Design the body of a hand air pump for acid containers; 20,000 a year. Heights are from its lower rim.

- Piston: 85 mm stroke, disc Ø61.7 × 13, with a floating O-ring that needs a bore of 62–64 mm.
- Cap on top: Ø63 spigot, 6 mm long; four 2 × 18 screws on Ø68, and on the same circle, opposite the vent, a Ø1.6 locating peg 3 mm long.
- Manifold, meeting the body at height 3: four 4.2 mm screws on a 32 × 27 grid; central Ø15 liquid spigot; air socket Ø12.5, 17.5 mm toward the vent; Ø8 relief spigot, 15 mm the other way. Ø8 rubber poppets with 12.5 mm springs work over both air ports.
- Expander nut, round the manifold: its Ø61.5 collar backs off into the skirt as far as height 7.5.
- Tap: face 42 mm from the axis, centre at height 17.5, Ø15 spigot, four 2.9 mm screws: two 26 mm apart at height 3.5, two 30 mm apart at height 25.
- Vent knob, 90° round: 22 × 2 thread and 12 × 2 O-ring, ending 49.5 mm out at height 25.
- Opposite the tap: storage for a Ø12 nozzle.

Air reaches 69 kPa. Liquid must never enter the barrel.

Barrel, ports and valve wells in one piece leave few joints to leak, and 20,000 a year pays for the mould. PP resists dilute acid.

A polished core forms the bore, Ø64 at the mouth and 62.2 at the floor; the floating ring accepts that draft. The outside drafts the other way, so the wall grows from 4.1 mm to 5.9. At 69 kPa the hoop stress is only 0.069 × 32/4.1 = 0.54 MPa. The mouth's thickness serves the cap screws, which still have only 1 mm of plastic on either side.

The floor is 2.5 mm thick. Unsupported it would see about 8 MPa, but the liquid duct, wells and screw posts below it act as ribs. The liquid turns in that duct, under the floor, so the barrel stays dry.

The posts are hollow: screws go in from the barrel and clamp only 5 mm floors, each with a small O-ring recess. Slides form the tap and vent ports. Three nubs in a side loop grip the nozzle.

The model, in CadQuery:

```python
"""Body."""

from math import atan2, cos, degrees, hypot, radians, sin, tan
import cadquery as cq

WALL, RIB, DRAFT = 3, 2, 0.5
PLAY = 0.5  # running fits, on the diameter
VENT_THREAD = (22, 2, 0.5)
THREAD_TURNS, THREAD_START, THREAD_TAPER = 4, 1.8, 1
LIQUID_RING, AIR_RING, VENT_RING = (15, 2), (12, 2), (12, 2)
GLAND, GLAND_L, LEAD_IN, LEAD_ANGLE = 1.6, 3, 1.3, 20  # for a 2 mm cord, squeezed 20%
POST_RING, POST_GLAND = (5, 1.5), 1.1  # a face seal round each manifold screw, squeezed 27%
CAP_SCREW, TAP_SCREW, DECK_SCREW, PILOT = (2, 18), (2.9, 13), (4.2, 22), 0.8
BODY_D, BODY_H, SKIRT_D, PARTING = 74, 133, 70.5, 25
PAD_X, PAD_H, PAD_R, TAP_Z = 42, 28.5, 3.5, 17.5
PAD_W, PAD_FOOT_W = 37, 33  # a driver passes the tap's barrel and spout in line with each screw
HOLDER_X, HOLDER_D, HOLDER_TOP = 45, 15.6, 35.5
NUB_D, NUB_BITE, PAD_CORE_PINS = 1.6, 0.05, [(7.8, -9.8), (7.8, 9.8)]
BORE, FLOOR = 64, PARTING + 2.5  # at the mouth: the bore keeps the draft of its polished core
DECK, POST_GRID, POST_D, POST_FLOOR = 3, (32, 27), 12.5, 5  # where body and manifold meet
LIQUID_DUCT_W = 20
SPIGOT_H = 6
PORT_D, WELL_D, CHECK_Y, RELIEF_Y = 5, 9, -17.5, 15
VENT_END, VENT_BORE_L, DUCT_D, DUCT_Z = 49.5, 14.5, 3, 21
CAP_SCREW_R = 34
CAP_SCREW_Z = 5
PEG_D = 1.6
VENT_KNOB_L = 14.5
NUT_STOP = TAP_Z - LIQUID_DUCT_W / 2
FLANGE_T = 4.5
REDUCER_D = 12
TAP = cq.Location((-PAD_X, 0, TAP_Z), (0, 1, 0), -90)
VENT = cq.Location((0, -VENT_END, PARTING), (1, 0, 0), 90)
TAP_SCREW_AT = [(z - TAP_Z, side * (w / 2 - PAD_R)) for z, w in ((PAD_R, PAD_FOOT_W), (PAD_H - PAD_R, PAD_W)) for side in (-1, 1)]
DECK_SCREW_AT = [(i * POST_GRID[0] / 2, j * POST_GRID[1] / 2) for i in (-1, 1) for j in (-1, 1)]


def polar(radius, count, start=0):
    """Points evenly spaced round the axis."""
    angles = [radians(start + k * 360 / count) for k in range(count)]
    return [(radius * cos(a), radius * sin(a)) for a in angles]


CAP_SCREW_AT = polar(CAP_SCREW_R, 4, 45)
CHECK_AT, RELIEF_AT = (0, CHECK_Y), (0, RELIEF_Y)


def drafted(d, start, end, draft=DRAFT, at=((0, 0),)):
    """A round boss at each point, d across at height start, that narrows toward end."""
    tip = d / 2 - abs(end - start) * tan(radians(draft))
    boss = cq.Workplane("XZ").polyline([(0, start), (d / 2, start), (tip, end), (0, end)]).close().revolve().val()
    return cq.Workplane("XY").pushPoints(list(at)).eachpoint(lambda place: boss.moved(place))


def thread(d, pitch, depth):
    """A right-hand ridge with 30 degree flanks and a crowned crest."""
    r = d / 2 - depth - THREAD_START * tan(radians(THREAD_TAPER))
    flank = [(h, 0.225 * pitch + (0.6 * depth - h) * tan(radians(30))) for h in (-0.2, 0.9 * depth)]
    section = [*flank, (depth, 0), *[(h, -w) for h, w in flank[::-1]]]
    slant = THREAD_TURNS * pitch / cos(radians(THREAD_TAPER))  # the helix is measured along its cone
    helix = cq.Wire.makeHelix(pitch, slant, r, angle=-THREAD_TAPER).Edges()[0]
    halves = round(2 * THREAD_TURNS)
    path = cq.Wire.assembleEdges(
        [helix.trim(helix.paramAt(k / halves), helix.paramAt((k + 1) / halves)) for k in range(halves)]
    )
    return (
        cq.Workplane("XZ")
        .polyline([(r + h, w) for h, w in section])
        .close()
        .sweep(path, isFrenet=True, transition="transformed")
        .translate((0, 0, THREAD_START))
    )


def threaded_boss(d, pitch, depth, length):
    """It stands on z = 0, where the vent knob's mouth comes to lie."""
    return drafted(d - 2 * depth, 0, length, THREAD_TAPER).union(thread(d, pitch, depth))


def spigot(d, start, way, at):
    """Carries an O-ring, which slips on over its chamfered end; way is 1 for up and -1 for down."""
    shoulder = start + way * (SPIGOT_H - LEAD_IN)
    return drafted(d, shoulder, start, -DRAFT, [at]).union(drafted(d, shoulder, start + way * SPIGOT_H, LEAD_ANGLE, [at]))


def gland(d, start, way):
    """Takes a spigot's O-ring, which its chamfered mouth leads in."""
    ring = drafted(d + 2 * GLAND, start, start + way * GLAND_L, 0)
    return ring.union(drafted(d + 2 * GLAND, start + way * LEAD_IN, start, -LEAD_ANGLE))


def pad_corners(top=PAD_H - TAP_Z, inset=0):
    """The face on which tap and body meet, in the tap's frame, up to top and inset from its other sides."""
    bottom, wide, narrow = inset - TAP_Z, PAD_W / 2 + 0.3, PAD_FOOT_W / 2 - 0.3
    lean = (wide - narrow) / PAD_H
    foot, head = [narrow + lean * (u + TAP_Z) - inset * hypot(1, lean) for u in (bottom, top)]
    return [(bottom, -foot), (top, -head), (top, head), (bottom, foot)]


def vent_boss():
    d, _, depth = VENT_THREAD
    mouth = WALL - VENT_KNOB_L
    boss = drafted(d - 2 * depth, mouth, -VENT_BORE_L - 1, 0)
    return boss.union(threaded_boss(*VENT_THREAD, -mouth).translate((0, 0, mouth)))


def tap_port():
    """Coring, waterway, gland and screw pilots behind the pad."""
    depth = SPIGOT_H + 1
    return (
        cq.Workplane("XY")
        .polyline(pad_corners(WALL, RIB))
        .close()
        .extrude(-depth, taper=1)
        .cut(drafted(LIQUID_RING[0] + 2 * (GLAND + RIB), 0, -depth, -1))
        .cut(drafted(2 * PAD_R, 0, -depth, -1, TAP_SCREW_AT))
        .union(drafted(2.8, 0, -depth, 1, PAD_CORE_PINS))
        .union(drafted(LIQUID_RING[0] + PLAY, 0, -PAD_X, 1))
        .union(gland(LIQUID_RING[0], 0, -1))
        .union(drafted(PILOT * TAP_SCREW[0], 0, FLANGE_T - TAP_SCREW[1] - 0.7, at=TAP_SCREW_AT))
    )


def vent_port():
    """The vent boss's hollow and gland, and the duct to the check valve's well."""
    return (
        drafted(VENT_RING[0], 0, -VENT_BORE_L)
        .union(drafted(VENT_RING[0] + 2 * VENT_RING[1] - 0.4, 0, -GLAND, 0))  # keeps hold of the ring while the vent is open
        .union(drafted(DUCT_D, -VENT_BORE_L, -CHECK_Y - VENT_END, at=[(0, DUCT_Z - PARTING)]))
    )


def holder():
    """A loop on the barrel that carries the nozzle, a reducer for the tap's spout."""
    height = HOLDER_TOP - PARTING
    tail = REDUCER_D / 2 - height * tan(radians(DRAFT))
    arms = cq.Workplane("XY", origin=(-5, 0, PARTING)).rect(10, 11).extrude(height, taper=DRAFT)
    gap = cq.Workplane("XY", origin=(-5, 0, PARTING)).rect(10, 6.5).extrude(height, taper=-DRAFT)
    return (
        drafted(HOLDER_D, PARTING, HOLDER_TOP)
        .union(arms)
        .cut(drafted(REDUCER_D + PLAY - 0.2, PARTING, HOLDER_TOP, -DRAFT))
        .cut(gap)
        .union(drafted(NUB_D, PARTING, HOLDER_TOP, at=polar(tail - NUB_BITE + NUB_D / 2, 3)))  # three nubs grip its tail
    )


r, room = BODY_D / 2, SKIRT_D / 2 - 2.3
top = r - (BODY_H - PARTING) * tan(radians(DRAFT))
body = (
    cq.Workplane("XZ")
    .polyline([(0, 0), (SKIRT_D / 2, 0), (r, PARTING), (top, BODY_H), (0, BODY_H)])
    .close()
    .revolve()
)
seam = (  # from pad to vent
    cq.Workplane("XZ")
    .polyline([(0.3 - r, PARTING - 0.6), (-r - 0.3, PARTING), (0.3 - r, PARTING + 0.6)])
    .close()
    .revolve(90, (0, 0), (0, 1))
)
pad = (
    cq.Workplane("XY")
    .polyline(pad_corners())
    .close()
    .extrude(-(PAD_X - room + WALL))
    .edges("|Z")
    .fillet(PAD_R)
)
body = (
    body.union(seam)
    .union(pad.val().moved(TAP))
    .union(vent_boss().val().moved(VENT))
    .union(holder().translate((HOLDER_X, 0, 0)))
)

# Hollow underside with the liquid duct, vent duct, valve wells and screw posts
body = body.cut(drafted(2 * room, 0, PARTING))
for half, z, turn in ((LIQUID_DUCT_W / 2, TAP_Z, -90), (DUCT_D / 2 + RIB, DUCT_Z, 0)):
    duct = (
        cq.Workplane("XZ")
        .polyline([(-half, z - half), (half, z - half), (half + 0.3, PARTING), (-half - 0.3, PARTING)])
        .close()
        .extrude(room + 1)
        .edges("|Y and <Z")
        .fillet(half - 0.2)
    )
    body = body.union(duct.rotate((0, 0, 0), (0, 0, 1), turn))
body = body.union(drafted(LIQUID_RING[0] + 7.5, PARTING, DECK))
body = body.union(drafted(WELL_D + 2 * WALL, DECK, PARTING, -DRAFT, [CHECK_AT, RELIEF_AT]))
for x, y in DECK_SCREW_AT:  # a rib ties each post to the skirt
    reach = hypot(x, y)
    rib = (
        cq.Workplane("XY", origin=(1.3 * reach, 0, PARTING))
        .rect(0.6 * reach, WALL)
        .extrude(NUT_STOP - PARTING, taper=DRAFT)
        .rotate((0, 0, 0), (0, 0, 1), degrees(atan2(y, x)))
    )
    body = body.union(rib)
body = (  # hollow posts guide the screws, which clamp only their floors
    body.union(drafted(POST_D, PARTING, DECK, at=DECK_SCREW_AT))
    .cut(drafted(2 * DECK_SCREW[0], DECK + POST_FLOOR, FLOOR, -DRAFT, DECK_SCREW_AT))
    .cut(drafted(DECK_SCREW[0] + 0.3, DECK, DECK + POST_FLOOR, at=DECK_SCREW_AT))
    .cut(drafted(POST_RING[0] + 2 * POST_RING[1], DECK, DECK + POST_GLAND, 0, DECK_SCREW_AT))
)

# Liquid passage
body = (
    body.cut(drafted(LIQUID_RING[0] + PLAY, DECK, PARTING))
    .cut(gland(LIQUID_RING[0], DECK, 1))
    .cut(tap_port().val().moved(TAP))
)

# Air passages: check valve's seat, relief valve's exhaust slot, vent
slot = (
    cq.Workplane("XY", origin=(0, RELIEF_Y + WELL_D / 2, DECK))
    .rect(WALL, WELL_D)
    .extrude(2 * SPIGOT_H, taper=1)
)
body = (
    body.union(spigot(AIR_RING[0], DECK, -1, CHECK_AT))
    .cut(drafted(WELL_D + 0.1, DECK - SPIGOT_H, PARTING, at=[CHECK_AT]))
    .cut(drafted(PORT_D, PARTING, FLOOR, 0, [CHECK_AT]))
    .cut(drafted(WELL_D, DECK, PARTING, at=[RELIEF_AT]))
    .cut(slot)
    .cut(vent_port().val().moved(VENT))
)

# Barrel, with the pilots for the cap's screws and peg
body = (
    body.cut(drafted(BORE, BODY_H, FLOOR))
    .cut(drafted(PILOT * CAP_SCREW[0], BODY_H, BODY_H + CAP_SCREW_Z - CAP_SCREW[1] - 1, at=CAP_SCREW_AT))
    .cut(drafted(PEG_D + 0.4, BODY_H, BODY_H - WALL - PLAY, at=[(0, CAP_SCREW_R)]))
)

result = body
```
